A short pivot joins two toggle links to the plate between them. The plate is 2 thick with a 3.5 bore and must swing freely on the pivot. The links are 1.5 thick, lie on each side of the plate and are to be fixed to the pivot for good. Their holes are 2.5, countersunk to 3.8 at 90° on the outside. Spring coils pass 0.15 mm from the links' outer faces. The joint transmits up to 280 N, is greased and swings through 10,000 operations. One is used per breaker, 100,000 a year.

The pin has to space the links as well as join them, so it is a stepped pin. The middle is 3.4 in diameter and 2.2 long, which gives the plate 0.1 of play in its bore and 0.1 on each side. The shoulders stop the links, and riveting cannot pinch the plate.

The 2.4 tenons carry the load in shear: 280 / (2 × 4.5) = 31 N/mm². Cold heading in 23MnB4 extrudes both tenons from wire without waste, and the steel stays soft enough to rivet.

With coils 0.15 away the heads must be flush. The blank's tenons stand 0.5 proud. That is 0.5 × 4.5 = 2.3 mm³ each, about what the countersink holds. The finished pin is 5.2 long, level with both links.

The part in CadQuery (millimetres):

```python
"""Link pin."""

import cadquery as cq

PLAY = 0.1
STEEL_T = 1.5
PIVOT_D = 3.5
TENON_D = 2.5
SINK_D = 3.8
UPPER_X = 1.85


def about(middle, length):
    return middle - length / 2, middle + length / 2


riveted = True

tenon, (shoulder, end), sink = (TENON_D - PLAY) / 2, about(UPPER_X, STEEL_T), SINK_D / 2
head = [(tenon, end - sink + tenon), (sink, end)] if riveted else [(tenon, end + 0.5)]
half = [((PIVOT_D - PLAY) / 2, shoulder), (tenon, shoulder), *head, (0, head[-1][1])]
pin = (
    cq.Workplane("XZ")
    .polyline([*half, *[(r, -z) for r, z in reversed(half)]])
    .close()
    .revolve(360, (0, 0, 0), (0, 1, 0))
)

result = pin
```
